Please design the pillar that ties the caster plate of a store robot to the deck above it, close behind a laser scanner. Datum: the top of the lower plate, on the pillar's axis.

The lower plate is 6 mm thick. The deck's underside is 80 mm up, and the deck is 5 mm thick. Both have a 6.6 mm hole on the axis. The scanner's case, 50 mm square, has its rear face 7 mm ahead of the axis. The scanner's own axis lies 32 ahead and 27 to the side; it sees 270° round, centred on straight ahead, and the less of that we hide the better.

If the robot rocks back on two casters, take the whole 804 N as shared by two pillars, 402 N each. Four to a robot, 120 a year.

The scanner decides the thickness. With its case 7 mm from the axis, a round pillar can have 14 mm at most; I take 12, which leaves 1 mm free. Seen from the scanner it stands about 140° off straight ahead and covers 8° to each side, so it hides only the last 3° or so of the view.

Turned 6061 bar suits a plain pillar, 80 mm long, with both ends faced square in the lathe. An M6 thread in each end matches the plates' holes and leaves a 3 mm wall. The threads are 13 mm deep, enough for a 16 mm screw, which enters by 10 or 11 through the plates.

Strength is no issue: 402 N on the 85 mm² round the thread is under 5 MPa. Both ends are alike, with 0.5 mm chamfers, so it cannot be fitted upside down.

The model, in CadQuery:

```python
"""Scanner post."""

import cadquery as cq

DECK_Z = 166
SPACER_D = 12
THREAD = 13
CASTER_H = 80
BRIDGE_T = 6
PITCH = {2.5: 0.45, 3: 0.5, 4: 0.7, 5: 0.8, 6: 1, 8: 1.25}


def tap(post, end, d, deep):
    """Blind threads, drilled three pitches deeper."""
    drill = round(d - PITCH[d] + 0.01, 1)
    return post.faces(end).workplane().cboreHole(drill, d, deep, deep + 3 * PITCH[d])


def spacer(d, long, lower, upper, deep=THREAD):
    """A turned pillar with a thread in its lower end, its upper end or both."""
    post = cq.Workplane("XY").circle(d / 2).extrude(long).edges("%CIRCLE").chamfer(0.5)
    for size, end in ((lower, "<Z"), (upper, ">Z")):
        if size:
            post = tap(post, end, size, min(deep, 2.5 * size))
    return post


def make_scanner_post():
    return spacer(SPACER_D, DECK_Z - CASTER_H - BRIDGE_T, 6, 6)


result = make_scanner_post()
```
